- Joins a flexible copper link to the lower busbar terminal of a 12 kV breaker pole: 630 A, and 25 kA for 4 s.
- Datum: pole axis x = y = 0; z = 0 is the underside of four housing columns, M8, at x = ±32, y = ±46. The bracket hangs from them.
- Terminal: copper face at x = -60, axis z = -18; two M8 screws at (y, z) = (-19, 1) and (19, -37). Sideways force 450 N.
- Link, 50 mm wide and 7.5 thick: its fixed end, 20 high, meets a face at x = 47.5, z = -12, with M8 screws at y = ±16. Its moving leg rises through x = 22 to 29.5.
- On the axis a screwed joint, 21 mm across corners, moves 11 mm. Below it a 32 mm rod rises to z = -15.
- Above, a moving clamp comes down to z = 4 within x = -28 to 22.
- Room: 130 mm bore, with a 60 mm channel to x = -60.5. Cooling air passes upward.
- 6,000 a year.

The link must pass through the bracket and then bolt to its far side. So the deck has a window of about 12.5 x 54 mm for the moving leg, and beyond it a bridge 15 mm thick. The bridge is 24 mm high, which backs the link's end, and is tapped through for its two M8 screws.

Such a shape would waste much metal if milled from solid. It is gravity die cast in A356, which 6,000 a year justify, then faced, drilled, tapped and silvered. Aluminium weighs under a third of copper.

Deck and bridge both reach 24 mm down from the deck's top. Their narrowest conducting section, at the two ends of the bridge, is about 2 x 15 x 24 = 720 mm², so it carries 630 / 720 = 0.9 A/mm².

The 25 kA set this size. If it may warm from 80 to 200 °C in 4 s, A356 (2.6 J/cm³K, and 0.057 µΩm when warm) bears √(2.6e6 x 120 / (0.057e-6 x 4)) = 3.7e7 A/m², or 37 A/mm². That takes 25,000 / 37 = 680 mm². A deck 10 mm thick, with a bridge 12 mm thick and 22 mm high, would have about 340 mm², half of that.

Round the axis the deck stays 10 mm thick, to clear the rod. This pocket is 40 mm wide and runs into the window, as a wall left between them would be too thin to cast. The column screws must be M8 x 40, which is asked of the pole's designer: 24 mm of deck and a 2 mm spring washer leave 14 mm for the thread.

A 31 mm hole leaves 5 mm round the moving joint. The pocket's roof stays 4 mm above the rod at its highest, and its sides stay over 3 mm away. Bays at both sides let the air rise. The terminal's pad is 24 mm thick, for threads 15 mm deep, and stays 8 mm clear of the clamp.

The part in build123d (millimetres):

```python
"""Lower bracket."""

import math
from functools import cache
from build123d import *

def polar(centre, radius, angle):
    return Vector(centre) + Vector(radius, 0).rotate(Axis.Z, angle)


ZERO = Vector(0, 0)
ON_FACE = (Align.CENTER, Align.CENTER, Align.MIN)
UNDER_FACE = (Align.CENTER, Align.CENTER, Align.MAX)
SIDES = (-1, 1)
DRILL_POINT = 140
TAP_RUN_OUT = 3
TERMINAL_Z = (230, 505)
BORE_R = 65
PAD_X, PAD_T, PAD_W, PAD_H = -60, 24, 58, 54
TERMINAL_SCREWS = [polar(ZERO, 27, a) for a in (135, 315)]  # (y, z) from the terminal's axis
COLUMNS = [polar(ZERO, 56, a) for a in (55, 125, 235, 305)]
COLUMN_Z = (248, 479)
BRACKET_T = 10
CAST_STOCK = 1.5
CAST_DRAFT = 2
CAST_FILLET = 2.5
SPOT_D = 16
DECK_Z = COLUMN_Z[0] - BRACKET_T
CLAMP_X = (-28, 22)
CLAMP_Z = 252
CLAMP_H = 24
BRIDGE_X, BRIDGE_Z = (32.5, 47.5), 223  # its underside is the deck's too: 25 kA for 4 s need 680 mm2 of A356
FOIL_W = 50
FOIL_SCREW_Y = (-16, 16)
FOIL_SEATS = [Vector(BRIDGE_X[1], 236), Vector(CLAMP_X[1], CLAMP_Z + CLAMP_H / 2)]  # on the lower bracket, and on the stem clamp
PITCH = {3: 0.5, 4: 0.7, 5: 0.8, 6: 1, 8: 1.25, 10: 1.5, 12: 1.75, 16: 2}
CLEAR = {3: 3.4, 4: 4.5, 5: 5.5, 6: 6.6, 8: 9, 10: 11, 12: 13.5}


def half_section(*points):
    """(radius, height) points of a turned piece."""
    with BuildSketch(Plane.XZ) as sketch:
        Polygon(*points, align=None)
    return sketch.sketch


def field(x0, x1, y0, y1, corner=0):
    with BuildSketch() as sketch:
        with Locations(((x0 + x1) / 2, (y0 + y1) / 2)):
            Rectangle(abs(x1 - x0), abs(y1 - y0))
        if corner:
            fillet(sketch.vertices(), corner)
    return sketch.sketch


def drafted(sketch, z0, z1, angle):
    """A sketch at height z0 that narrows toward z1."""
    with BuildPart() as block:
        extrude(Pos(0, 0, z0) * sketch, amount=abs(z1 - z0), taper=angle)
        if z1 < z0:
            mirror(about=Plane.XY.offset(z0), mode=Mode.REPLACE)
    return block.part


def core_size(thread):
    return round(thread - PITCH[thread], 1)


def point_length(d, angle=DRILL_POINT):
    return d / 2 / math.tan(math.radians(angle / 2))


def blind_hole(d, depth):
    """The room that a drill leaves under z = 0."""
    with BuildPart() as hole:
        revolve(half_section((0, 0), (d / 2, 0), (d / 2, -depth), (0, -depth - point_length(d))), Axis.Z)
    return hole.part


def tapped_hole(thread, depth):
    """A blind thread under z = 0, with its core drilled deeper."""
    with BuildPart() as hole:
        add(blind_hole(core_size(thread), depth + TAP_RUN_OUT * PITCH[thread]))
        Cylinder(thread / 2, depth, align=UNDER_FACE)
    return hole.part


def inside_corners(sketch):
    """The corners of an outline in which a mill leaves its radius."""
    face = sketch.faces()[0]
    edges = face.outer_wire().order_edges()
    places = [b @ 0 for a, b in zip(edges, edges[1:] + edges[:1]) if (b % 0 - a % 1).length > 0.01 and not face.is_inside(b @ 0 + (b % 0 - a % 1).normalized() / 20)]
    return [face.vertices().sort_by_distance(place)[0] for place in places]


def sharp_edges(part):
    sides = {}
    for face in part.faces():
        for edge in face.edges():
            sides.setdefault(edge, []).append(face.normal_at(edge @ 0.5))
    return [edge for edge, normals in sides.items() if normals[0].dot(normals[-1]) < 0.9]


def inside_edges(part):
    """The sharp inside corners of a solid."""
    return [edge for edge in sharp_edges(part) if edge.is_interior]


def around(centre, places):
    return [centre + p for p in places]


def deck_section():
    """A bracket's outline as cast, with the nose of its pad and a bay at each side for the cooling air."""
    with BuildSketch() as deck:
        Circle(BORE_R - 0.5)
        with Locations((0, -BORE_R), (0, BORE_R)):
            Circle(23, mode=Mode.SUBTRACT)
        fillet([v for v in deck.vertices() if abs(v.X) > 1 and abs(v.Y) > 1], 4)
        split(bisect_by=Plane.YZ.offset(PAD_X))
        add(field(PAD_X - 2 * CAST_STOCK, 0, 1 - PAD_W / 2, PAD_W / 2 - 1, 3))
        fillet(inside_corners(deck), 1.5)
    return deck.sketch


def pad_block(parting, end):
    """The pad that a terminal bolts to, from the die's parting to one end; the deck's outline trims it."""
    with BuildPart() as pad:
        add(drafted(field(PAD_X - PAD_T, PAD_X + PAD_T, -PAD_W / 2, PAD_W / 2, 4), parting, end, CAST_DRAFT))
        fillet(pad.edges().filter_by_position(Axis.Z, end - 0.1, end + 0.1), 1.5)
    return pad.part


def machined_bracket(casting, pad_z, screw_side):
    """Faces and taps the pad; drills the deck and spot-faces it from above (+1) or below (-1)."""
    with BuildPart() as bracket:
        add(casting)
        split(bisect_by=Plane.YZ.offset(PAD_X))
        with Locations(*[Location((PAD_X, p.X, pad_z + p.Y), (0, -90, 0)) for p in TERMINAL_SCREWS]):
            add(tapped_hole(8, 15), mode=Mode.SUBTRACT)
        with Locations(*COLUMNS):
            Hole(CLEAR[8] / 2)
        with BuildSketch(Plane.XY.offset(BRACKET_T if screw_side > 0 else BRIDGE_Z - DECK_Z + 1)):
            with Locations(*COLUMNS):
                Circle(SPOT_D / 2 + 1)
        extrude(amount=screw_side * BRACKET_T, mode=Mode.SUBTRACT)
    return bracket.part


@cache
def lower_casting():
    """Parted at the deck's top: four seats for the columns stand on it, and the pad hangs under it. The bridge is the deck's strip in front of the flexible link's window."""
    top, low, pad_ends = BRACKET_T - 1, BRIDGE_Z - DECK_Z, [TERMINAL_Z[0] - DECK_Z + s * PAD_H / 2 for s in SIDES]
    with BuildSketch() as deck:
        add(deck_section())
        add(field(BRIDGE_X[1] + CAST_STOCK + 0.5, 2 * BORE_R, -BORE_R, BORE_R), mode=Mode.SUBTRACT)
        fillet(deck.vertices().group_by(Axis.X)[-1], 3)
    with BuildPart() as casting:
        with Locations((0, 0, top)):
            Cylinder(2 * BORE_R, top - low, align=UNDER_FACE)
        add([pad_block(top, end) for end in pad_ends])
        fillet(inside_edges(casting), CAST_FILLET)
        add(drafted(field(-20, BRIDGE_X[0] - 5, -20, 20, 5), low, -1, CAST_DRAFT), mode=Mode.SUBTRACT)  # the pocket over the rod, open to the window
        with Locations(*around(Vector(0, 0, top), COLUMNS)):
            Cone(SPOT_D / 2 + 0.3, SPOT_D / 2, 1 + CAST_STOCK, align=ON_FACE)
        fillet(inside_edges(casting), CAST_FILLET - 0.5)
        add(drafted(deck.sketch, top, pad_ends[0] - 1, CAST_DRAFT) + drafted(deck.sketch, top, pad_ends[1] + 1, CAST_DRAFT), mode=Mode.INTERSECT)
        revolve(half_section((0, -1), (15.5, -1), (15, top), (0, top)), Axis.Z, mode=Mode.SUBTRACT)
        add(drafted(field(CLAMP_X[1] - 2.5, BRIDGE_X[0] + 0.5, -FOIL_W / 2 - 2.5, FOIL_W / 2 + 2.5, 3), low, top, CAST_DRAFT), mode=Mode.SUBTRACT)
    return casting.part


@cache
def make_lower_bracket():
    """Bears on the columns with z = BRACKET_T."""
    with BuildPart() as bracket:
        add(machined_bracket(lower_casting(), TERMINAL_Z[0] - DECK_Z, -1))
        with Locations(*around(Vector(0, 0, BRACKET_T), COLUMNS)):
            Cylinder(SPOT_D / 2 + 1, CAST_STOCK, align=ON_FACE, mode=Mode.SUBTRACT)
        split(bisect_by=Plane.YZ.offset(BRIDGE_X[1]), keep=Keep.BOTTOM)
        with BuildSketch(Plane.YZ.offset(BRIDGE_X[1])):
            with Locations(*[(y, FOIL_SEATS[0].Y - DECK_Z) for y in FOIL_SCREW_Y]):
                Circle(4)
        extrude(amount=BRIDGE_X[0] - BRIDGE_X[1] - 5, mode=Mode.SUBTRACT)
    return bracket.part


result = make_lower_bracket()
```
